The nose of a display truck is clad with two ABS panels that meet on the centre line. A strip has to cover their seam and run on down to the bumper rail. Heights are from the rail's middle line.

- The seam is 0.4 mm wide. The panels begin 24 mm up, and their faces stand 1.6 mm in front of the rail.
- A raised band crosses the panels from 115 mm up.
- The rail reaches 8 mm below its middle line and takes an M4 screw there. Packing brings that seat level with the panels.
- No load but handling. Indoors, 10 to 35 °C, seen from close by.
- Ten a year.

This is trim, but its lower 32 mm hang free of the panels, so it should be stiffer than thin plastic. I laser-cut it from 1.21 mm 5052, tumble it and anodise it black.

It is 16 mm wide, which gives nearly 8 mm of glue face on each side of the seam. It runs from 8 mm below the rail's middle line, flush with the rail's lower edge, to 114.5 mm above, 0.5 mm short of the band. That leaves 90.5 mm of its length on the panels. If it ended at 106 mm, the 9 mm of seam just below the band would stay bare, in plain view.

A single 4.5 mm hole sits 8 mm from the lower end, on the rail's middle line. The screw fixes the free end, where a knock would otherwise peel the strip off. The upper part is held by elastic adhesive, since ABS grows more than aluminium.

The model, in CadQuery:

```python
"""Centre strip."""

import cadquery as cq

RAIL = 16
MID = RAIL / 2
M4_HOLE = 4.5
SHEET = 1.21
Z_FLOOR = 139
CENTRE_STRIP_TOP = 261.5  # 0.5 below the raised band

result = (
    cq.Workplane("XY")
    .moveTo(-MID, -MID)
    .lineTo(MID, -MID)
    .lineTo(MID, CENTRE_STRIP_TOP - Z_FLOOR - MID)
    .lineTo(-MID, CENTRE_STRIP_TOP - Z_FLOOR - MID)
    .close()
    .moveTo(0, 0)
    .circle(M4_HOLE / 2)
    .extrude(SHEET)
)
```
